- Datum for everything: the pivot's axis and the arm's underside; x right, y forward, z up, in mm.
- Job: pushes a floor robot's bumper outward and reports when it is pressed in.
- Pivot: fixed pin, 5 across, with a washer 4.2 above the underside.
- Bumper: inner face of radius 162.6 about (−12.5, −129.5), to be touched near (43, 23). It moves back 4.
- Between them stands a wall, radius 154 to 156.5 about (−12.5, −134), open only from x 29.5 to 55.
- Spring: 5 outside, 4 inside, along x at y −10, z 2. It pushes the arm to the right with 4.4 N from x −1.5.
- Light beam: at (−2.4, −19.5), in a slot 2.8 wide along x, from z −4 to −0.5. To be cut at about half the bumper's travel.
- 100,000 a year; dusty, never greased.

The arm is a bell crank: the spring works 10 mm from the pivot and the bumper about 33 mm, so 4.4 N becomes 1.3 N at the bumper.

A straight bar from pivot to bumper would run into the edge of the wall's opening. The arm therefore runs sideways behind the wall to an elbow at (42.5, 4), then straight forward through the gap. It ends in a round tip 5 mm across, which slides on the bumper's face as it moves.

The tail carries a 3.6 mm peg inside the spring, and at its end a flag that hangs down 3.5 mm and ends in the slot, 0.5 mm above its floor. The flag's edge rests 1 mm short of the beam. At 19.5 mm from the pivot that is 3 degrees, or 1.8 mm at the bumper.

Acetal runs dry on the pin, with 0.12 mm of play all round. Stress is low: 4.4 N × 10 mm on the 3 × 4 mm tail is 7 MPa at rest, and even twice that would do no harm when the bumper squeezes the spring further. The mould parts through the middle of the peg.

The part in OpenSCAD (millimetres):

```openscad
// Right bumper arm.

$fn = 96;

WALL = 2;
DRAFT = 0.6;
BUMPER_R = 165;
BUMPER_Y = 2;
BUMPER_SHOULDER = 69.5;
BUMPER_LEAN = 0.45;
WINDOW_LOW = 27;
TONGUE_X = 55;
// the bumper arms
FEELER_X = 12.5;
FEELER_Y = 131.5;
FEELER_Z = 62.5;
FEELER_T = 4;
FEELER_W = 3;
FEELER_TAIL = 19.5;
FEELER_SEAT = 10;
FEELER_TIP_D = 5;
FEELER_PIN_D = 5;

function bumper_r(z, inset = 0) =
    BUMPER_R - inset - BUMPER_LEAN * (z - WINDOW_LOW) / (BUMPER_SHOULDER - WINDOW_LOW);

reach = bumper_r(FEELER_Z + FEELER_T, WALL) - FEELER_TIP_D / 2;
tip = [TONGUE_X - FEELER_X, sqrt(pow(reach, 2) - pow(TONGUE_X, 2)) + BUMPER_Y - FEELER_Y];
elbow = [tip[0], 4];

// The outline of a band drawn round two circles.
module wrapped(a, ra, b, rb) {
    hull() {
        translate(a) circle(ra);
        translate(b) circle(rb);
    }
}

// A rectangular peg, down from z = 0. It narrows toward the end by the draft angle.
module drafted_peg(length, width, depth) {
    inset = depth * tan(DRAFT);
    mirror([0, 0, 1])
        linear_extrude(height = depth, scale = [1 - 2 * inset / length, 1 - 2 * inset / width])
            square([length, width], center = true);
}

module right_bumper_arm() {
    linear_extrude(height = FEELER_T)
        difference() {
            union() {
                circle(4.5);
                wrapped([0, 0], 2.2, elbow, 1.8);
                wrapped(elbow, 1.8, tip, FEELER_W / 2);
                translate(tip) circle(d = FEELER_TIP_D);
                translate([-FEELER_W / 2, -FEELER_TAIL - 1])
                    square([FEELER_W, FEELER_TAIL + 1]);
            }
            circle(FEELER_PIN_D / 2 + 0.12);
        }

    // flag for the optical switch
    translate([0, -FEELER_TAIL, 0])
        drafted_peg(FEELER_W - 0.2, 1.3, 3.5);

    // peg of the spring, from the middle of the tail
    translate([0, -FEELER_SEAT, FEELER_T / 2])
        rotate([0, -90, 0])
            cylinder(r = 1.8, h = FEELER_W / 2 + 2.5);
}

right_bumper_arm();
```
